- From one shaft it drives two sweeping brushes in opposite directions: one by belt, the other through an equal gear pulley beside it.
- Datum: the shaft's axis, heights from the floor.
- Shaft: 2 across, knurled, ends at z 46.5, turns at 450 rpm. Its foot is supported, so this part can be pressed on from above.
- Bearing boss below: top at z 41.05.
- Neighbouring gear pulley: axis 10.5 away, module 0.5, teeth from z 41.2 to 44.
- Belt: square rubber, 1.2 × 1.2, centred at z 45.7. The brush pulley, groove radius 7.6, must turn at half speed.
- Cover above at z 53.5.
- Each belt slips at 2 mN m on this axis, so the shaft feels 4 at most.
- 300,000 a year; indoors, with some dust.

Equal speeds at 10.5 mm between axes mean 21 teeth of module 0.5 on each side. I put those teeth and the belt groove in one acetal moulding; two slides form the groove.

Measured to the belt's middle, the groove's radius of 3.5 mm gives (7.6 + 0.6) / (3.5 + 0.6) = 2:1. The groove is 1.4 mm wide for the 1.2 belt, with flanges as high as the belt is thick.

The bore is 1.98 mm on the knurled shaft and closed at z 46.5. The pulley is pressed on until the shaft bottoms, which leaves 0.15 mm above the bearing boss without a gauge. At 4 mN m the load is slight.

A ring-shaped recess from below thins the gear's thick middle, so that it shrinks evenly and the teeth stay round.

The part in CadQuery (millimetres):

```python
"""Drive pulley. It is pressed on until the shaft bottoms in its bore."""

from math import acos, cos, degrees, pi, radians, sin, tan
import cadquery as cq

PRESS_D = 1.98
MODULE, BACKLASH, PRESSURE_ANGLE = 0.5, 0.12, 20
PULLEY_TEETH = 21
SHAFT_FOOT = 25.5
SHAFT_L = 21
PULLEY_Z = 41.2
BELT_Z = 45.7
BELT_T = 1.2
SMALL_GROOVE_R = 3.5
PULLEY_TOP = 47.4


def polar(radius, angle):
    return radius * cos(radians(angle)), radius * sin(radians(angle))


def turned(*profile):
    """Revolves a profile of (radius, z) about an upright axis."""
    return cq.Workplane("XZ").polyline(profile).close().revolve(360, (0, 0), (0, 1))


def flank(module, teeth):
    """(radius, half the tooth's angle) along an involute flank: root, base circle, pitch circle, tip."""
    pitch = module * teeth / 2
    base, root = pitch * cos(radians(PRESSURE_ANGLE)), pitch - 1.25 * module

    def involute(radius):
        angle = acos(min(base / radius, 1))
        return tan(angle) - angle

    half = (pi * module - BACKLASH) / 4 / pitch + involute(pitch)
    points = [(r, degrees(half - involute(r))) for r in (max(base, root + 0.05), pitch, pitch + module)]
    return [(root, points[0][1] * points[0][0] / root * 1.02), *points]


def spur(teeth, z0, z1):
    """A spur gear from z0 to z1, with a tooth on +x."""
    side = flank(MODULE, teeth)
    left, right = ([polar(r, s * a) for r, a in side] for s in (1, -1))
    plane = cq.Workplane("XY", origin=(0, 0, z0))
    tooth = (
        plane.moveTo(*right[0])
        .lineTo(*right[1])
        .threePointArc(right[2], right[3])
        .lineTo(*left[3])
        .threePointArc(left[2], left[1])
        .lineTo(*left[0])
        .close()
        .extrude(z1 - z0)
    )
    gear = plane.circle(side[0][0] + 0.01).extrude(z1 - z0)
    for i in range(teeth):
        gear = gear.union(tooth.rotate((0, 0, 0), (0, 0, 1), i * 360 / teeth))
    return gear


GROOVE = (BELT_Z - BELT_T / 2 - 0.1, BELT_Z + BELT_T / 2 + 0.1)
PULLEY_GEAR_TOP = PULLEY_Z + 2.8


def groove_profile(radius, foot):
    """A pulley's rim from foot to top, with its belt groove."""
    flange = radius + BELT_T
    return [(flange, foot), (flange, GROOVE[0] - 0.15), (radius, GROOVE[0]), (radius, GROOVE[1]), (flange, GROOVE[1] + 0.15), (flange, PULLEY_TOP)]


bore = PRESS_D
bore_top = SHAFT_FOOT + SHAFT_L
lead_in = 0.3

rim = turned((0, PULLEY_GEAR_TOP), *groove_profile(SMALL_GROOVE_R, PULLEY_GEAR_TOP + 0.2), (0, PULLEY_TOP))
collar = cq.Workplane("XY", origin=(0, 0, PULLEY_GEAR_TOP)).circle(8.6 / 2).extrude(0.3)
recess = turned((2.2, PULLEY_Z), (2.3, PULLEY_GEAR_TOP - 0.6), (3.3, PULLEY_GEAR_TOP - 0.6), (3.4, PULLEY_Z))
shaft_hole = turned(
    (0, PULLEY_Z),
    (bore / 2 + lead_in, PULLEY_Z),
    (bore / 2, PULLEY_Z + lead_in),
    (bore / 2, bore_top),
    (0, bore_top),
)

pulley = (
    spur(PULLEY_TEETH, PULLEY_Z, PULLEY_GEAR_TOP)
    .union(collar)
    .union(rim)
    .cut(recess)
    .cut(shaft_hole)
)

result = pulley
```
